A gearmotor is fixed behind a 3 mm aluminium plate by three screws from the front. A ring is needed between the screw heads and the plate, to spread their load and take up their length. Quantity: five a year.

Datum: the motor's axis at the plate's front face.
- Screws: M2 x 10 with 4 mm heads, on a 20 mm circle, at 90, 210 and 330 degrees. The motor's threads begin at the plate's rear face and are 5 mm deep. At least 3 mm should be engaged, and the screws must not bottom.
- A 12 mm hub turns in the middle and passes right through the ring.
- A fixed 3 mm pin stands forward from the plate, 11.9 mm straight below the axis.
- A toothed rack lies 14 mm in front of the plate and mustn't be touched.
- Motor torque: 0.2 N m at most.
- The ring moves with a carriage that is the robot's counterweight, so it needn't be light. Dry indoor use.

Screw length sets the thickness. With 3 mm of plate and 3 mm of ring, a 10 mm screw has 4 mm in the motor: more than the 3 mm asked, and 1 mm short of the bottom.

The ring is 25 mm outside, which leaves 1.4 mm beyond the 2.2 mm screw holes, and 13 mm inside, which clears the turning hub by 0.5 mm all round. The fixed pin would cut into its lower edge, so a notch 4 mm wide is milled there. It clears the pin by 0.5 mm and still leaves 3.4 mm of ring above it. With the screws at 90, 210 and 330 degrees, the notch falls midway between two of them.

Torque is no problem: 0.2 N m on a 10 mm radius is 20 N over three screws. So I use acetal, which turns quickly from bar. It creeps a little under screw heads, so the screws go in with thread lock and don't rely on tension alone.

The part in CadQuery (millimetres):

```python
"""Motor flange."""

from math import cos, radians, sin
import cadquery as cq

CLEAR = {2: 2.2, 3: 3.2, 4: 4.3}                    # close clearance holes
LEAD_IN = 0.3
DECK_T = 8
DECK_Z = 85
DECK_TOP = DECK_Z + DECK_T
GEAR_BOSS_D = 13
GEAR_PCD = 20
MODULE = 1
RACK_H = 12
KEEPER_D = 3
KEEPER_Z = 98.5
PINION_TEETH = 12
PINION_SHIFT = 0.4
PINION_R = PINION_TEETH * MODULE / 2
PINION_Z = DECK_TOP + RACK_H - MODULE + PINION_R + PINION_SHIFT * MODULE
FLANGE_D, FLANGE_T = 25, 3
FLANGE_NOTCH_W = KEEPER_D + 1
FLANGE_NOTCH_L = 2 * (KEEPER_Z - PINION_Z + FLANGE_D / 2) + FLANGE_NOTCH_W


def gear_screws():
    return [(GEAR_PCD / 2 * cos(radians(a)), GEAR_PCD / 2 * sin(radians(a))) for a in (90, 210, 330)]


flange = (
    cq.Workplane("XY")
    .circle(FLANGE_D / 2)
    .extrude(FLANGE_T)
    .edges("%CIRCLE")
    .chamfer(LEAD_IN)
    .faces(">Z")
    .workplane(origin=(0, 0, 0))
    .hole(GEAR_BOSS_D)
    .pushPoints(gear_screws())
    .hole(CLEAR[2])
    .pushPoints([(0, -FLANGE_D / 2)])
    .slot2D(FLANGE_NOTCH_L, FLANGE_NOTCH_W, 90)
    .cutBlind(-FLANGE_T)
)

result = flange
```
